A contact pin takes 16 A from a socket's sprung sleeve to a stripped core in a rewirable plug. Distances are from the rear face of its guide boss.

- Ahead: the boss's bore, Ø5.1 opening to Ø5.3 at the datum, 10 mm long. The pin must be Ø5 and project 36 mm beyond it.
- Behind: a cell of Ø8, 14 mm deep. Its end wall has a Ø4.4 wire hole, 1 mm off the pin's axis.
- Opposite that offset the cell has a slot 6.2 mm wide, for a clamp worked by screwdriver. There is room to 9.3 mm from the pin's axis, and to 10.6 mm from 7 mm behind the datum.
- Cores: 1 to 2.5 mm² flexible, 4 mm² solid, stripped 10 to 12 mm.
- Thrust 37.5 N either way.
- 150,000 a year.

Free-cutting brass, turned from bar, gives the contact and the terminal in one piece with no joint between them. The Ø5 section carries 16 / 19.6 = 0.8 A/mm². Its tip is rounded to 1.5 mm to find the sleeve.

The rear is a Ø7.9 barrel, 14 mm long, which fills the cell. Its shoulder bears on about 27 mm² of the boss, or 1.4 MPa at 37.5 N. The other way, its end pushes on the cell's wall.

The wire bore is 3.6 mm across and 12 mm deep, in line with the offset hole. This leaves 1.15 mm of wall on the far side and 3.15 mm of M3.5 thread on the screw's side, about five turns. On centre there would be 2.15 mm.

The cross hole sits 10.2 mm behind the shoulder. A 6 mm screw head then starts at 7.2 mm, just where the room widens.

The part in OpenSCAD (millimetres):

```openscad
// Phase pin.

$fn = 96;

PHASE_D = 5;
PHASE_L = 36;
TIP_R = 1.5;
GUIDE_L = 10;
PHASE_BARREL_R = 3.95;
// pillar terminal for 1 to 2.5 mm2
TERMINAL_L = 14;
WIRE_D = 3.6;
WIRE_L = 12;
WIRE_OFFSET = 1;  // away from the screw, for 3.15 mm of thread
SCREW_D = 3.5;
SCREW_AT = 10.2;  // from the pin's shoulder
TERMINAL_EDGE = 0.2;

eps = 0.01;

tip = -PHASE_L - GUIDE_L;

// Half section through (r, z) corners, with a rounded tip and a chamfered top.
module outline() {
    steps = $fn / 4;
    polygon(concat(
        [[0, tip]],
        [for (i = [0 : steps])
            let (a = -90 + 90 * i / steps)
            [PHASE_D / 2 - TIP_R + TIP_R * cos(a), tip + TIP_R + TIP_R * sin(a)]],
        [
            [PHASE_D / 2, 0],
            [PHASE_BARREL_R, 0],
            [PHASE_BARREL_R, TERMINAL_L - TERMINAL_EDGE],
            [PHASE_BARREL_R - TERMINAL_EDGE, TERMINAL_L],
            [0, TERMINAL_L]
        ]
    ));
}

module wire_hole() {
    translate([-WIRE_OFFSET, 0, TERMINAL_L - WIRE_L])
        cylinder(d = WIRE_D, h = WIRE_L + eps);
    // countersink
    translate([-WIRE_OFFSET, 0, TERMINAL_L - TERMINAL_EDGE])
        cylinder(r1 = WIRE_D / 2, r2 = WIRE_D / 2 + TERMINAL_EDGE + eps, h = TERMINAL_EDGE + eps);
}

module screw_hole() {
    translate([-WIRE_OFFSET, 0, SCREW_AT])
        rotate([0, 90, 0])
            cylinder(d = SCREW_D, h = PHASE_BARREL_R + WIRE_OFFSET + eps);
}

difference() {
    rotate_extrude() outline();
    wire_hole();
    screw_hole();
}
```
